A generator stands on two wheels and two steel legs, and each leg needs a foot that grips wet concrete and doesn't mark a floor. The leg ends in a face 52 by 42 mm, 16 mm above the ground, in 3 mm steel with a 6.6 mm hole in its middle for an M6 bolt. Each foot bears 325 N at rest with a full tank, while the engine shakes the frame, and 40,000 are needed a year.

Grip and a soft tread call for rubber, here natural rubber, compression-moulded. The block is 45 by 39 mm at the leg and 16 mm high, with 1 degree of draft toward the floor. Some 1,150 mm² touches the ground, so 325 N gives about 0.3 MPa.

The bolt's head must never reach the floor. A 20 mm recess, 9 mm deep, takes its 14.2 mm flange and leaves more than 3 mm of rubber standing below the head.

Rubber under a bolt creeps, and the bolt works loose. The remaining web is therefore 7 mm thick with a 9 mm hole, for a steel sleeve 6 mm long. Tightening squeezes the web by 1 mm, then the bolt seats on steel.

CAD program (FreeCAD, mm):

```python
"""Foot, drawn upside down: z = 0 lies against the leg, and the top face stands on the floor."""

import math

import FreeCAD as App
import Part
from FreeCAD import Vector

SLEEVE = {5: 8, 6: 9}  # steel sleeves take the bolts' load where they pass through plastic or rubber
FOOT_H = 16
FOOT_WEB = 7


def tub(w, h, corner_r, depth, draft, r):
    """A body that rises from its plan with draft, its top edge rounded."""
    inset = depth * math.tan(math.radians(draft))
    x, y = w / 2, h / 2
    cx, cy = x - corner_r, y - corner_r  # centres of the corners

    along_x = Part.Face(Part.makePolygon([
        Vector(-x, -cy, 0),
        Vector(x, -cy, 0),
        Vector(x - inset, -cy, depth),
        Vector(-x + inset, -cy, depth),
        Vector(-x, -cy, 0),
    ])).extrude(Vector(0, 2 * cy, 0))
    along_y = Part.Face(Part.makePolygon([
        Vector(-cx, -y, 0),
        Vector(-cx, y, 0),
        Vector(-cx, y - inset, depth),
        Vector(-cx, -y + inset, depth),
        Vector(-cx, -y, 0),
    ])).extrude(Vector(2 * cx, 0, 0))

    corner = Part.makeCone(corner_r, corner_r - inset, depth, Vector(0, 0, 0), Vector(0, 0, 1), 90)
    corners = [
        corner.rotated(Vector(0, 0, 0), Vector(0, 0, 1), angle).translated(Vector(px, py, 0))
        for angle, px, py in [(0, cx, cy), (90, -cx, cy), (180, -cx, -cy), (270, cx, -cy)]
    ]

    body = along_x.multiFuse([along_y] + corners).removeSplitter().Solids[0]
    top_edges = [e for e in body.Edges if e.BoundBox.ZMin > depth - 0.01]
    return body.makeFillet(r, top_edges)


foot = tub(45, 39, 3, FOOT_H, 1, 1.5)
foot = foot.cut(Part.makeCylinder(SLEEVE[6] / 2, FOOT_H + 2, Vector(0, 0, -1)))
foot = foot.cut(Part.makeCylinder(20 / 2, FOOT_H - FOOT_WEB + 1, Vector(0, 0, FOOT_WEB)))

result = foot
Part.show(result)
```
